Machine builders want to shift a slide's limit and home sensors without drilling. The rail for them goes on the channel's left side. One per slide, 1,000 a year.

y from the channel's motor end, z from its base, x from its centre:
- Channel side at x 29.5, 500 mm long, with M2.5 threads 3.6 mm deep at y 50, 250 and 450, z 15.
- Below z 8.5 a ground edge stands out to x 30. It must stay untouched.
- Sensors and a socket seat on a plane at x 36. Each is held at z 15 by a sliding nut: body 8 x 2 mm, tongue 4.8 mm wide and 1 mm high.
- M3 screw ends reach 3.5 mm behind that plane.
- Sensor centres anywhere from y 37 to 463.
- Leads are 2.6 mm thick and should lie tidily.
- The carriage's wing passes above, at z 23.5.

A nut that slides to any position needs a T-slot, and a slot of constant section calls for an extrusion. I use 6063, sawn to 480 mm, drilled in a jig and anodised.

The slot is 8.4 mm wide inside a 5.2 mm mouth, with 1.3 mm lips. Behind it lies a second channel, 5.2 mm wide, for the heads of the rail's own M2.5 screws. They go in through the mouth, and the nuts then pass over them. Without that channel each head would block the slot.

The rail is 6.5 mm thick, which brings the sensors to their plane. Its lower back is relieved and stays 0.2 mm off the ground edge. Two grooves below the slot are 2.8 mm wide inside and 2.3 mm at the mouth, so a 2.6 mm lead snaps in and stays. The top ends at z 20.5, 3 mm below the wing.

The model, in CadQuery:

```python
"""Sensor rail."""

import cadquery as cq

CLEAR = {2.5: 2.9, 3: 3.4, 5: 5.5}  # clearance holes
CHANNEL_L = 500
CHANNEL_W = 60
DATUM_H, SIDE_STEP = 8.5, 0.5  # the alignment edge, and the step above it
SIDE_X = CHANNEL_W / 2 - SIDE_STEP
SIDE_HOLES_Y = range(50, CHANNEL_L, 200)
SIDE_HOLE_Z = 15
RAIL_Y0, RAIL_Y1, RAIL_T, RAIL_WALL, RAIL_Z0, RAIL_Z1 = 10, 490, 6.5, 1.3, 1.2, 20.5
SLOT_MOUTH, SLOT_W, SLOT_T = 5.2, 8.4, 2.3
CABLE_GROOVES_Z = (4, 8.1)
CABLE_GROOVE = 2.8
GROOVE_MOUTH, GROOVE_LIP = 2.3, 0.5  # a lead is pressed in past the lips
RAIL_X = -SIDE_X - RAIL_T


def rail_outline():
    """In the slide's x and z: a T-slot for the nuts, with room for screw heads behind it, and two grooves for leads."""
    back, clear_of_datum = -SIDE_X, -CHANNEL_W / 2 - 0.2
    lips, floor, groove = RAIL_X + RAIL_WALL, -SIDE_X - RAIL_WALL, RAIL_X + CABLE_GROOVE + 1
    half = [(RAIL_X, SLOT_MOUTH / 2), (lips, SLOT_MOUTH / 2), (lips, SLOT_W / 2), (lips + SLOT_T, SLOT_W / 2), (lips + SLOT_T, SLOT_MOUTH / 2), (floor, SLOT_MOUTH / 2)]
    slot = [(x, SIDE_HOLE_Z + z) for x, z in half] + [(x, SIDE_HOLE_Z - z) for x, z in reversed(half)]
    half = [(RAIL_X, GROOVE_MOUTH / 2), (RAIL_X + GROOVE_LIP, GROOVE_MOUTH / 2), (RAIL_X + 2 * GROOVE_LIP, CABLE_GROOVE / 2), (groove, CABLE_GROOVE / 2)]
    grooves = [(x, middle + side * z) for middle in reversed(CABLE_GROOVES_Z) for side in (1, -1) for x, z in half[::side]]
    return [(clear_of_datum, RAIL_Z0), (clear_of_datum, DATUM_H + 0.5), (back, DATUM_H + 0.5), (back, RAIL_Z1), (RAIL_X, RAIL_Z1), *slot, *grooves, (RAIL_X, RAIL_Z0)]


rail = (
    cq.Workplane("XZ", origin=(0, RAIL_Y0, 0))
    .polyline(rail_outline())
    .close()
    .extrude(-(RAIL_Y1 - RAIL_Y0))
    .copyWorkplane(cq.Workplane("YZ", origin=(-SIDE_X, 0, SIDE_HOLE_Z)))
    .pushPoints([(y, 0) for y in SIDE_HOLES_Y])
    .hole(CLEAR[2.5])
)

result = rail
```
